Inside a cart's control box, a radio receiver and a row of terminals clip on a top-hat rail. The rail is 170 mm long, with screw holes for M4, 154 mm apart on its centre line. We want receiver, terminals and rail put together on the bench and fitted as one unit.

The box's back wall has four M5 threaded standoffs, 14 mm long and pressed through its 2 mm sheet so that they stand 12 mm high inside, at the corners of a rectangle 180 mm wide and 120 mm high. The rail runs level through the middle of that rectangle. Everything goes in from the front, through an opening of 220 x 190 mm.

The units weigh about 0.3 kg together. The cart jolts over rail joints, and the box is closed and dry. 120 a year; design the part that carries the rail.

A flat plate of 200 x 140 mm does it. It reaches 10 mm past the standoffs on every side and passes the 220 x 190 mm opening with 10 mm to spare at each end. The corners are rounded to 5 mm so they don't catch on wires.

Thickness follows from the rail's screws. They are tapped straight into the plate, and 4 mm gives an M4 thread nearly six turns, so there are no loose nuts behind it. The 12 mm of air behind takes any screw that comes through. For 0.3 kg the plate is far stiffer than it needs to be.

Galvanised sheet needs no paint in a dry box, which saves a step and keeps the threads clean. The laser cuts the outline; the four 5.5 mm holes for the standoffs are part of the same cut. The two rail holes are drilled and tapped, 154 mm apart.

CAD program (CadQuery, mm):

```python
"""Mounting plate."""

import cadquery as cq

PANEL_L = 200
PANEL_H = 140
PANEL_T = 4
PANEL_BOLTS = (180, 120)
DIN_SHORT = 170
DIN_END = 8
CLEAR = {3: 3.4, 4: 4.5, 5: 5.5, 6: 6.6, 8: 9, 10: 11, 12: 13.5, 16: 17}
BOX_RAIL_HOLES = [(s * (DIN_SHORT / 2 - DIN_END), 0) for s in (-1, 1)]

plate = (
    cq.Workplane("XY")
    .rect(PANEL_L, PANEL_H)
    .extrude(PANEL_T)
    .edges("|Z")
    .fillet(5)
)
plate = (
    plate.faces(">Z")
    .workplane(origin=(0, 0, PANEL_T))
    .rarray(*PANEL_BOLTS, 2, 2)
    .hole(CLEAR[5])
)
plate = (
    plate.faces(">Z")
    .workplane(origin=(0, 0, PANEL_T))
    .pushPoints(BOX_RAIL_HOLES)
    .hole(4)
)

result = plate
```
